Design the seat on which a cast-iron machine bed is bolted to its welded base. There are six in each machine, 240 a year.

Each seat stands on a side beam of the base, a mild steel tube 80 mm wide with corners rounded to 12 mm. Above it comes a lug of the bed, 35 mm thick and 84 mm long, with a 17.5 mm hole over the beam's middle line for an M16 × 55 screw. The lug ends 25 mm outside that line. The beam has no hole under the screw.

Bed, column, head and table together weigh about 1.1 t. Reckon with only three seats bearing until the base is levelled. The bed carries the guideways, so bolting it down must not twist it, though the base will have warped in welding. Leak trays with 20 mm walls lie on the base under the bed and must stay clear of it.

Welding pulls the base out of true, so the seats get their final height afterwards. Each is sawn from S235 flat bar with some stock on top, tapped, and welded to the beam. Then all six are milled to one plane in one setting, and the bed lies on them without being bent.

The pad is 50 mm wide. Between its rounded corners the beam is flat for 80 − 2 × 12 = 56 mm, so the pad lies fully on the flat. At 100 mm it is 8 mm longer than the lug at each end.

The finished thickness is 25 mm. The M16 × 55 screw passes 35 mm of lug and has 20 mm of thread in the pad, 1.25 diameters, and its tip stays 5 mm above the beam. The same 25 mm lifts the bed 5 mm clear of the tray walls.

With three pads bearing, two stand on one beam and one on the other. The weight lies about midway between the beams, so the single pad takes half of it: 1,100 × 9.81 / 2 = 5.4 kN. On about 3,800 mm² under the lug that is 1.4 MPa, which is little for steel or cast iron.

The model, in OpenSCAD:

```openscad
// Bed pad.

$fn = 96;

PAD_W = 50;
PAD_L = 100;
PAD_T = 25;
HOLE_D = 16;
eps = 0.01;

difference() {
    translate([-PAD_W / 2, -PAD_L / 2, 0])
        cube([PAD_W, PAD_L, PAD_T]);
    translate([0, 0, -eps])
        cylinder(d = HOLE_D, h = PAD_T + 2 * eps);
}
```
